Cooling air leaves the electronics housing of a crop-spraying drone through five slots in its flat floor, and this part keeps dust and spray from coming back in. Each slot is 3 by 16 mm; they lie side by side at 7 mm pitch, so the group covers 31 by 16 mm. Measured from the middle of the group, the floor stays flat for 22 mm to either side along the row and for 12 mm across it, with 30 mm of free height above. Nothing presses on the part, and the air moves slowly, without a fan. It works outdoors in damp, dusty air. 8,000 are needed a year.

A slow draught without a fan can't push through a dense filter, so I choose open-cell foam, only 4 mm thick. The pad measures 40 by 22 mm. That laps the slot group by 4.5 mm at the ends and 3 mm along the sides, enough for a line of adhesive round the edge that keeps air from slipping past. It also stays inside the flat part of the floor, so no edge rides up on a radius and lifts.

It is cut from sheet on a steel-rule die, which suits a plain outline and needs no moulding tool. The corners have a 3 mm radius, because a sharp corner of soft foam is the first place to peel.

The model, in build123d:

```python
"""Exhaust filter."""

from build123d import *

EXHAUST_FILTER = (40, 22, 3, 4)


def oblong(length, width, r=0, x=0, y=0):
    with BuildSketch() as sketch:
        with Locations((x, y)):
            RectangleRounded(length, width, r) if r else Rectangle(length, width)
    return sketch.sketch


def pad(sketch, start, end, draft=0, mode=Mode.ADD, edge=0, on=Location()):
    """Extrudes a sketch between two heights, narrowing by the draft, with a radius on the far edge."""
    with BuildPart() as feature:
        extrude(sketch, abs(end - start), dir=(0, 0, 1), taper=draft)
        if edge:
            fillet(feature.edges().group_by(Axis.Z)[-1], edge)
        if end < start:
            mirror(about=Plane.XY, mode=Mode.REPLACE)
    add(on * Pos(0, 0, start) * feature.part, mode=mode)


with BuildPart() as part:
    pad(oblong(*EXHAUST_FILTER[:3]), 0, EXHAUST_FILTER[3])

result = part.part
```
